The fixed foot of a robot arm that weighs 80 kg and carries 30 kg stands on a pedestal with four M12 threads on a 226 mm circle (45° and every 90°) and two 8 mm dowels on that circle at 35° and 215°, and holds the lowest joint's face 100 mm above it. The joint has a 60 mm pilot, 3 mm long, a 6 mm dowel at 0° and ten M8 threads from 18° on, all on a 102 mm circle, whose screws are driven from below; there a 208 × 2 mm plate with eight M4 screws on 200 mm and an O-ring of 185 × 2 closes the foot, clear of the pedestal. An M25 × 1.5 connector with a 36 mm seat enters at 0°, its 9 mm cable is tied to a mount, 4.6 mm high with an M3 screw, and then climbs through the pilot, peak torques of about 1500 N m twist and tip the foot, and 500 are needed a year.

The foot has to be hollow, stiff and open below, so it is sand cast in A356, with draft inside and out, then milled and painted. A 20 mm top plate carries the joint. Seats milled 2 mm into its underside give the ten screw heads flat ground.

The wall is about 10 mm thick. A tipping moment of 1500 N m pulls hardest along a diagonal, on one M12 bolt with 1500 / 0.226 = 6.6 kN, so the 17 mm of flange under its head is ample. The 22 mm bolt seats cut into the body as flutes, 3 mm deep at the foot and running out near 80 mm height, so that a hex key reaches the bolts.

The cover's recess is 6.5 mm deep: 2 mm of plate, 4 mm of screw head and 0.5 mm of air. A flat pad gives the connector a square seat and about 11 mm of thread. A boss hangs from the top plate and takes the cable's tie. Edges that a hand meets get a 0.4 mm chamfer, for a milled edge left sharp cuts fingers. Among them are the milled outline of the underside, by which the foot is lifted, the rim of the connector's seat and, where hands reach in to the ten screws and the cable, the rims of the cover's recess, of the 180 mm opening in its floor, of the pilot bore's lower end, of the ten screw seats and of the boss.

CAD program (CadQuery, mm):

```python
"""Base."""

import math
import cadquery as cq

SHOULDER_HEIGHT = 235  # mounting face to J2
LEAD_IN = 0.5  # chamfer of bores and spigots
EDGE_BREAK = 0.4  # chamfer of the castings' cut edges that a hand meets
DRILL_POINT = 118
PITCH = {2: 0.4, 3: 0.5, 4: 0.7, 5: 0.8, 6: 1, 8: 1.25, 10: 1.5, 12: 1.75}
TAP_DRILL = {2: 1.6, 3: 2.5, 4: 3.3, 5: 4.2, 6: 5, 8: 6.8, 10: 8.5, 12: 10.2}
RUN_OUT = 2.5  # pitches drilled beyond a thread
CLEARANCE = {2: 2.4, 3: 3.4, 4: 4.5, 5: 5.5, 6: 6.6, 8: 9, 10: 11, 12: 13.5}
CIRCLE_SCREWS = 10  # in each ring of the output bearing, and in the circular spline
HALF_STEP = 180 / CIRCLE_SCREWS
O_RING_GROOVE = 2.5
O_RING_DEPTH = 1.6
BOARD = 1.6
GAP_PAD = 3  # between the driver's power stage and the board mount
SADDLE_HIGH, SADDLE_SCREW = GAP_PAD + BOARD, (3, 6)  # a cable tie's mount; a plug slides out over it
DRAFT = 1.5

PILOT, DOWEL, LINK_PLATE = 60, (6, 20), 20  # output flange
INNER_PCD = 102
UNIT_SCREW, UNIT_SEAT = 8, 18
HARNESS = 9
J1_HEIGHT = 135
BASE_HEIGHT = SHOULDER_HEIGHT - J1_HEIGHT
BASE_R, BASE_TOP_R, BASE_WALL = 105, 101, 9
FOOT, FOOT_SQUARE, FOOT_D = 18, 222, 254
BOLT, BOLT_PCD, BOLT_SEAT, BOLT_SEAT_AT = 12, 226, 22, 17  # the seats run up the body as tapering flutes
SEAT_ARC = 150  # the open side of a bolt seat, whose rim is chamfered
BASE_DOWEL, BASE_DOWEL_ANGLES = (8, 10), (35, 215)
COVER_D = 208
COVER_RECESS = 6.5
COVER_PCD = 200
COVER_SCREW = (4, 8)
COVER_SCREWS = 8
COVER_O_RING, LEDGE_R, LEDGE = 185, 90, 13
PAD_X, PAD_WIDTH, PAD_TOP = 108, 54, 78  # carries the arm's connector
INLET_Z = 47
INLET_THREAD = 25
INLET_SEAT = 36
INLET_X = 105
INLET_TAIL = 16
UNIT_SPOT = 18  # seats of the screws that hold J1
BOSS_X, BOSS_D, BOSS_AT = 70, 16, INLET_Z + HARNESS / 2 + SADDLE_HIGH  # hangs from the top plate, and carries a cable tie's mount


def sin(degrees):
    return math.sin(math.radians(degrees))


def cos(degrees):
    return math.cos(math.radians(degrees))


def tan(degrees):
    return math.tan(math.radians(degrees))


def polar(r, degrees):
    return r * cos(degrees), r * sin(degrees)


def turned(corners, arc=360):
    """A round piece from the (r, z) corners of its half section."""
    return cq.Workplane("XZ").polyline(corners).close().revolve(arc, (0, 0, 0), (0, 1, 0))


def level(z):
    return cq.Workplane("XY", origin=(0, 0, z))


def copies(tool, places):
    return places.eachpoint(lambda loc: tool.val().moved(loc))


def drilled_depth(thread, depth):
    return depth + RUN_OUT * PITCH[thread]


def blind_hole(*steps, way=1):
    """Steps of (diameter, depth) from the face, up or down by `way`, which end in a drill's point."""
    corners, top = [(0, 0)], 0
    for d, depth in steps:
        corners, top = corners + [(d / 2, way * top), (d / 2, way * depth)], depth
    return turned(corners + [(0, way * (top + d / 2 / tan(DRILL_POINT / 2)))])


def tapped_hole(thread, depth):
    return blind_hole((thread, depth), (TAP_DRILL[thread], drilled_depth(thread, depth)))


def edge_break(r, arc=360):
    """Chamfers the edge of a bore. An arc lies evenly about x."""
    point, depth = r - EDGE_BREAK, 2 * EDGE_BREAK
    ring = turned([(point - depth, 0), (point, -depth), (point + depth, 0)], arc)
    return ring.rotate((0, 0, 0), (0, 0, 1), -arc / 2)


def break_depth(lean):
    """How far a chamfer at 45 degrees runs along z on a round wall that widens by `lean`."""
    return EDGE_BREAK / (1 - lean)


def base_skin():
    """The outside of the base."""
    outline = (
        cq.Sketch()
        .circle(FOOT_D / 2)
        .rect(FOOT_SQUARE, FOOT_SQUARE, mode="i")
        .vertices()
        .fillet(30)
    )
    foot = (
        cq.Workplane("XY")
        .placeSketch(outline)
        .extrude(FOOT, taper=DRAFT)
        .faces("<Z")
        .edges()
        .chamfer(EDGE_BREAK)  # the underside's outline, by which the foot is lifted
    )
    rim = break_depth((BASE_R - BASE_TOP_R) / (BASE_HEIGHT - FOOT - 3))
    barrel = turned([
        (0, FOOT),
        (BASE_R + 2, FOOT),
        (BASE_R, FOOT + 3),
        (BASE_TOP_R - EDGE_BREAK + rim, BASE_HEIGHT - rim),
        (BASE_TOP_R - EDGE_BREAK, BASE_HEIGHT),
        (0, BASE_HEIGHT),
    ])
    pad = (
        cq.Workplane("XY", origin=(PAD_X - PAD_WIDTH / 4, 0, FOOT))
        .placeSketch(cq.Sketch().rect(PAD_WIDTH / 2, PAD_WIDTH).vertices().fillet(5))
        .extrude(PAD_TOP - FOOT, taper=DRAFT)
    )
    return foot.union(barrel).union(pad)


def base_room():
    """The inside, with the cover's recess and its O-ring groove."""
    r, top = BASE_R - BASE_WALL, BASE_HEIGHT - LINK_PLATE
    top_r = r - top * tan(2 * DRAFT)
    recess_r = (COVER_D + 1) / 2
    groove_r = COVER_O_RING / 2
    return turned([
        (0, 0),
        (recess_r + EDGE_BREAK, 0),
        (recess_r, EDGE_BREAK),
        (recess_r, COVER_RECESS),
        (groove_r + O_RING_GROOVE, COVER_RECESS),
        (groove_r + O_RING_GROOVE, COVER_RECESS + O_RING_DEPTH),
        (groove_r, COVER_RECESS + O_RING_DEPTH),
        (groove_r, COVER_RECESS),
        (LEDGE_R + EDGE_BREAK, COVER_RECESS),
        (LEDGE_R, COVER_RECESS + EDGE_BREAK),
        (LEDGE_R, LEDGE),
        (r - FOOT * tan(2 * DRAFT), FOOT),
        (top_r + 4 * sin(2 * DRAFT), top - 4 * cos(2 * DRAFT)),
        (top_r - 4, top),
        (0, top),
    ])


def base_boss():
    """Hangs from the top plate."""
    top = BASE_HEIGHT - LINK_PLATE
    rim = break_depth(tan(2 * DRAFT))
    return turned([
        (0, BOSS_AT),
        (BOSS_D / 2 - EDGE_BREAK, BOSS_AT),
        (BOSS_D / 2 - EDGE_BREAK + rim, BOSS_AT + rim),
        (BOSS_D / 2 + (top - BOSS_AT) * tan(2 * DRAFT), top),
        (0, top),
    ]).translate((BOSS_X, 0, 0))


base = base_skin().cut(base_room())

# cover screws and dowels in the underside
base = base.cut(copies(
    tapped_hole(COVER_SCREW[0], COVER_SCREW[1] - 0.5),
    level(COVER_RECESS).polarArray(COVER_PCD / 2, 180 / COVER_SCREWS, 360, COVER_SCREWS),
))
base = base.cut(copies(
    blind_hole(BASE_DOWEL),
    level(0).pushPoints([polar(BOLT_PCD / 2, angle) for angle in BASE_DOWEL_ANGLES]),
))

# bolt holes and their seats
bolt_r = CLEARANCE[BOLT] / 2
bolt_hole = turned([
    (0, 0),
    (bolt_r + EDGE_BREAK, 0),
    (bolt_r, EDGE_BREAK),
    (bolt_r, BOLT_SEAT_AT - EDGE_BREAK),
    (bolt_r + EDGE_BREAK, BOLT_SEAT_AT),
    (BOLT_SEAT / 2, BOLT_SEAT_AT),
    (BOLT_SEAT / 2, BOLT_SEAT_AT + BASE_HEIGHT),
    (0, BOLT_SEAT_AT + BASE_HEIGHT),
])
base = base.cut(copies(bolt_hole, level(0).polarArray(BOLT_PCD / 2, 45, 360, 4)))
base = base.cut(copies(edge_break(BOLT_SEAT / 2, SEAT_ARC), level(FOOT).polarArray(BOLT_PCD / 2, 45, 360, 4)))

# the face that takes J1's output flange: pilot bore, dowel hole, and ten holes for screws from inside
ceiling = BASE_HEIGHT - LINK_PLATE
base = base.cut(turned([
    (0, ceiling),
    (PILOT / 2 + EDGE_BREAK, ceiling),
    (PILOT / 2, ceiling + EDGE_BREAK),
    (PILOT / 2, BASE_HEIGHT - LEAD_IN),
    (PILOT / 2 + LEAD_IN, BASE_HEIGHT),
    (0, BASE_HEIGHT),
]))
unit_hole = turned([
    (0, ceiling),
    (UNIT_SPOT / 2 + EDGE_BREAK, ceiling),
    (UNIT_SPOT / 2, ceiling + EDGE_BREAK),
    (UNIT_SPOT / 2, BASE_HEIGHT - UNIT_SEAT),
    (CLEARANCE[UNIT_SCREW] / 2, BASE_HEIGHT - UNIT_SEAT),
    (CLEARANCE[UNIT_SCREW] / 2, BASE_HEIGHT),
    (0, BASE_HEIGHT),
])
base = base.cut(copies(unit_hole, level(0).polarArray(INNER_PCD / 2, HALF_STEP, 360, CIRCLE_SCREWS)))
base = base.cut(blind_hole((DOWEL[0], DOWEL[1] / 2 + 1), way=-1).translate((INNER_PCD / 2, 0, BASE_HEIGHT)))

# boss for the cable tie's mount
base = base.union(base_boss())
base = base.cut(tapped_hole(*SADDLE_SCREW).translate((BOSS_X, 0, BOSS_AT)))

# inlet
inlet = cq.Workplane("YZ", origin=(INLET_X, 0, INLET_Z))
base = base.cut(inlet.circle(INLET_SEAT / 2).extrude(PAD_X - INLET_X))
base = base.cut(inlet.circle(INLET_THREAD / 2).extrude(-INLET_TAIL))
pad_face = cq.Plane(  # the pad's face leans by its draft
    origin=(PAD_X - (INLET_Z - FOOT) * tan(DRAFT), 0, INLET_Z),
    xDir=(0, 1, 0),
    normal=(cos(DRAFT), 0, sin(DRAFT)),
)
base = base.cut(cq.Workplane(obj=edge_break(INLET_SEAT / 2).val().moved(cq.Location(pad_face))))

result = base
```
